The front of a see-through guard closes the 62 mm gap between two side panes, from the underside of the lid to 31 mm below it. A floating part of a force sensor, 24 mm wide and centred, reaches 1 mm into the plane of this front and up to 28.7 mm below the lid; it moves by 0.07 mm and must never be touched, even as the guard is lowered over it. The lid's M2.5 screws come down 20 mm to each side of the middle and reach 9 mm in. One is made a year for indoor use, with no load but handling.

Any contact with the floating part would falsify the force reading, so the opening comes first. A notch in the lower edge, 30 mm wide and 8 mm high, leaves 3 mm at each side of the part and 5.7 mm above it. That covers careless lowering as well as the 0.07 mm of motion. Its upper corners have a 4 mm radius, because sharp inner corners start cracks in acrylic.

The pane is laser-cut from 5 mm clear acrylic. At 61.6 mm wide it has 0.2 mm of play to each side pane, so it drops in without wedging them apart.

It hangs from the lid by two M2.5 threads in its top edge, 10 mm deep. The sheet leaves 1.25 mm of wall on each side of them, enough for a pane that carries only its own weight.

The model, in CadQuery:

```python
"""Front pane, drawn lying flat.

x runs across the guard from its middle, y up from the lid's underside, z inward from the pane's outer face.
"""

import cadquery as cq

PITCH = {2.5: 0.45, 3: 0.5, 4: 0.7, 5: 0.8, 6: 1.0}  # ISO 261 coarse
TAP_DEPTH = {2.5: 10, 3: 9, 4: 10.5, 5: 13, 6: 15}
NEAR_H = 64
FLOOR_T = 12
INNER = 31  # half the gap between the side panes
AXIS_H = 38
UNDER = -AXIS_H - FLOOR_T
COVER_Z = 45
PANE_T = 5
NEAR_PANE_H = COVER_Z - UNDER - NEAR_H
ARCH_W = 30
ARCH_H = 8
LID_FRONT_Y = [-20, 20]


def tapped(body, m, plane, points, depth=None):
    """Blind threads, with the tap drill three pitches deeper."""
    depth = depth or TAP_DEPTH[m]
    return (
        body.copyWorkplane(cq.Workplane(plane))
        .pushPoints(points)
        .circle(m / 2)
        .cutBlind(depth)
        .pushPoints(points)
        .circle((m - PITCH[m]) / 2)
        .cutBlind(depth + 3 * PITCH[m])
    )


arch = (
    cq.Workplane("XY", origin=(0, -NEAR_PANE_H, 0))
    .rect(ARCH_W, 2 * ARCH_H)
    .extrude(PANE_T)
    .edges("|Z")
    .fillet(4)
)

pane = (
    cq.Workplane("XY", origin=(0, -NEAR_PANE_H / 2, 0))
    .rect(2 * INNER - 0.4, NEAR_PANE_H)
    .extrude(PANE_T)
    .cut(arch)
)
pane = tapped(pane, 2.5, "XZ", [(y, PANE_T / 2) for y in LID_FRONT_Y])

result = pane
```
